Two gas accumulators, 3.4 kg each, are screwed into a block by one end only, and shake when the robot moves. Your part steadies their free ends. It also separates the two lengths of the housing that surrounds them.

Take the cylinder's axis as datum. The accumulators are 84 across, with centres 96 above and below; a barrel 80 across runs between them. All three pass through your part, which is slid on over the eye at the barrel's end, 92 high and 64 wide.

The housing's section is a 240 square with corners of 32 radius, plus a dome 190 wide above and below, 300 high overall. Four M8 tie rods at 88 sideways and 88 up and down clamp the stack; in the housing they have 1 mm of play all round. When the cylinder is put in, your part passes between two ears 260 apart. Dry, dusty air. Yearly need: 300.

A flat bulkhead clamped between the two lengths needs no fixing of its own. The forces are small: at 3 g an accumulator pushes with about 100 N. Aluminium plate is ample, and 5052 suits a painted part.

The opening is three round holes of 85 mm, one on the axis and one 96 mm above and below it, joined by a passage 68 mm wide. The outer holes clear the accumulators by 0.5 mm, so they can swing no further than that outward or sideways, yet the plate still slides over them. In a plain slot 85 mm wide nothing holds them toward the barrel: each can swing 14 mm, until it strikes the barrel. Here the narrowing to the passage stops them after 1 mm, and its corners are rounded so that they don't dent the accumulators. The barrel's eye goes through with 2 mm to each side. The barrel has 2.5 mm to each side and stays free. The plate is 20 mm thick.

The outside repeats the housing's outline, 2 mm larger all round. The lengths can shift by 1 mm on their rods, and the rim still covers both ends. At 244 mm it clears the ears by 8 mm a side.

The rod holes are 8.5 mm, closer than the housing's, so the band is placed well. It is laser cut, drilled, chamfered 0.5 mm on the long edges and powder coated.

The part in FreeCAD (millimetres):

```python
"""Drum band."""

import math

import FreeCAD as App
import Part
from FreeCAD import Vector


def polar(r, angle, about=(0, 0)):
    return about[0] + r * math.cos(math.radians(angle)), about[1] + r * math.sin(math.radians(angle))


def corners(a, b):
    return [(-a, -b), (a, -b), (a, b), (-a, b)]


LASER_EDGE = 0.5
DRUM_W = 240
DRUM_H = 300
DRUM_DOME = 190
DRUM_CORNER = 32
DRUM_SCREWS = corners(88, 88)
ACCUMULATOR_D = 84
ACCUMULATOR_Y = 96
BAND_T = 20
BAND_HOLE_R = ACCUMULATOR_D / 2 + 0.5
# One side of the opening: round each cylinder, and in to 34 from the middle between them, which holds the accumulators off the barrel
BAND_SIDE = [(0, -ACCUMULATOR_Y, BAND_HOLE_R), (36, 26.5 - ACCUMULATOR_Y, -2), (36, -26.5, -2),
             (0, 0, BAND_HOLE_R), (36, 26.5, -2), (36, ACCUMULATOR_Y - 26.5, -2)]


def belt(circles):
    """The outline of tangents and arcs that runs anticlockwise round circles (x, y, r); a negative r is a hollow."""
    pairs = list(zip(circles, circles[1:] + circles[:1]))
    leaves = [math.degrees(math.atan2(b[1] - a[1], b[0] - a[0]) - math.asin((b[2] - a[2]) / math.dist(a[:2], b[:2]))) - 90 for a, b in pairs]
    edges = []
    for k, (a, b) in enumerate(pairs):
        turn = (leaves[k] - leaves[k - 1]) % 360 - 360 * (a[2] < 0)
        arc = [Vector(*polar(a[2], leaves[k - 1] + turn * f, a), 0) for f in (0, 0.5, 1)]
        edges.append(Part.Arc(*arc).toShape())
        edges.append(Part.LineSegment(arc[2], Vector(*polar(b[2], leaves[k], b), 0)).toShape())
    return Part.Face(Part.Wire(edges))


def upright(shape, thickness):
    """The edges of a plate that run through its thickness."""
    return [e for e in shape.Edges if abs(e.CenterOfMass.z - thickness / 2) < 0.01]


def drum_plate(thickness, inset=0):
    """A square with a dome above and below, which make room for the accumulators."""
    w = DRUM_W - 2 * inset
    square = Part.makeBox(w, w, thickness, Vector(-w / 2, -w / 2, 0))
    square = square.makeFillet(DRUM_CORNER - inset, upright(square, thickness))
    dome_y = (DRUM_H - DRUM_DOME) / 2
    domes = [Part.makeCylinder(DRUM_DOME / 2 - inset, thickness, Vector(0, y, 0)) for y in (-dome_y, dome_y)]
    plate = square.multiFuse(domes).removeSplitter()
    return plate.makeFillet(14 + inset, [e for e in upright(plate, thickness)
                                         if 10 < abs(e.CenterOfMass.x) < DRUM_W / 2 - DRUM_CORNER - 1])


opening = belt(BAND_SIDE + [(-x, -y, r) for x, y, r in BAND_SIDE])
opening.translate(Vector(0, 0, -1))
band = drum_plate(BAND_T, -2).cut(opening.extrude(Vector(0, 0, BAND_T + 2)))

# Both contours, above and below
band = band.makeChamfer(LASER_EDGE, [e for e in band.Edges if abs(e.CenterOfMass.z - BAND_T / 2) > BAND_T / 2 - 0.01])

holes = [Part.makeCylinder(8.5 / 2, BAND_T + 2, Vector(x, y, -1)) for x, y in DRUM_SCREWS]
result = band.cut(Part.makeCompound(holes))
Part.show(result)
```
